The spring balancer of our palletizing robot hangs between two pins, each in a steel eye with a greased roller bearing. One end of each eye is open and needs closing.

The eye is 100 mm outside and its bore is 72 mm, open to the end face. Inside, the pin's end stops 8.5 mm short of that face and turns slowly with the arm; it must not be touched. Fresh grease has to enter here through an M6 nipple, pumped by hand. The old grease escapes past a lip seal on the far side, so pressure stays low.

The closure has to stay put without attention, keep dust out, and come off undamaged when the lock nut behind it must be reached. Nothing limits the room outside. With two eyes a robot, we need 800 a year.

With only low grease pressure behind it, a press fit is enough to hold and seal this cap, with no screws in the eye. The spigot is 72.07 in the 72 bore and 6 mm long, which leaves 2.5 mm to the end of the turning pin.

A 94 mm flange, 4 thick, stops against the eye's face and sets that depth. A press fit is hard to pull, so the flange has four M4 threads on an 84 circle. They lie over the eye's solid rim, and screws turned into them push the cap off evenly.

The middle is raised to 8 mm over a 56 mm boss. Together with the spigot that gives 14 mm of metal for the nipple's M6 thread, which runs right through so the grease gets in.

I turn it from 6061-T6 bar, tap it in a jig and paint it. Aluminium is easy on the eye's bore when the cap is changed.

The model, in CadQuery:

```python
"""Balancer cap."""

import cadquery as cq

LEAD = 1
PRESS = 0.07
ROD_BEARING = (35, 72, 23)

r = (ROD_BEARING[1] + PRESS) / 2
BALANCER_CAP = [
    (0, -6), (r - LEAD, -6), (r, -6 + LEAD), (r, 0),
    (47, 0), (47, 4 - LEAD), (47 - LEAD, 4),
    (28, 4), (28, 8 - LEAD), (28 - LEAD, 8), (0, 8),
]

result = (
    cq.Workplane("XZ")
    .polyline(BALANCER_CAP)
    .close()
    .revolve(360, (0, 0, 0), (0, 1, 0))
)

# grease nipple; screws in the others push the cap off
result = (
    result.faces(">Z").workplane(origin=(0, 0, 0))
    .hole(6)
    .faces(">Z").workplane(origin=(0, 0, 0))
    .polarArray(84 / 2, 45, 360, 4)
    .hole(4)
)
```
